- Line air reaches the oil bowl of a lubricator through this part. If someone opens the filler under pressure, a ball must drop onto it and shut off the air. Once the filler is closed, the bowl must refill and the ball must lift by itself.
- Body: smooth 5.00 mm bore in aluminium, open downward into the bowl. Heights count from its mouth. The bore ends flat at 15.2 mm, where air enters off centre.
- Ball: 4 mm steel, normally held against that flat end.
- Spring: 3.5 mm inside, 4.0 mm outside, standing from 4 to 12.3 mm under the ball. With the ball about 1.5 mm lower it pushes with some 0.2 N.
- Load: 12 bar above and an open bowl below give 1.2 MPa × 19.6 mm² = 24 N downward.
- Oil mist, 0 to 50 °C; 20,000 a year.

This part has to hold itself in the bore, carry the spring and offer the ball a seat higher up. A stepped bush does all three. It is turned from brass bar and cross drilled.

The lower 4 mm is 5.04 mm across and presses into the 5.00 mm bore, which holds it against the 24 N. Its upper edge has a 0.3 mm chamfer to lead it in, and enough flat remains inside that for the spring.

A 3.2 mm nose rises through the spring to 10 mm. The ball then travels about 1.5 mm before it closes the 2 mm hole. At 12 bar it is held there by 1.2 × 3.14 = 3.8 N, far more than the spring's push.

A 0.5 mm bleed hole in the nose's side bypasses the ball. It has a sixteenth of the main hole's area, so little air escapes while the filler is open. With the filler closed it fills the bowl, and the spring lifts the ball at a difference of about 0.2 / 3.14 = 0.06 MPa.

The part in CadQuery (millimetres):

```python
"""Air seat. Open in use. If the fill plug is taken out under pressure, the ball is blown onto it; a bleed hole resets it"""

import cadquery as cq

LEAD_IN = 0.3
BUSH_D = 5.04
BUSH_L = 4
AIR_SEAT_D = 3.2
AIR_SEAT_L = 10
AIR_BORE = 2
BLEED_HOLE = dict(at=(AIR_SEAT_D / 2, 0, 6), d=0.5, depth=1.2)

bush = cq.Workplane("XY").circle(BUSH_D / 2).extrude(BUSH_L).faces(">Z").edges().chamfer(LEAD_IN)
sleeve = cq.Workplane("XY").circle(AIR_SEAT_D / 2).extrude(AIR_SEAT_L)
bore = cq.Workplane("XY").circle(AIR_BORE / 2).extrude(AIR_SEAT_L)
bleed = (
    cq.Workplane("YZ", origin=BLEED_HOLE["at"])
    .circle(BLEED_HOLE["d"] / 2)
    .extrude(-BLEED_HOLE["depth"])
)

seat = bush.union(sleeve).cut(bore).cut(bleed)

result = seat
```
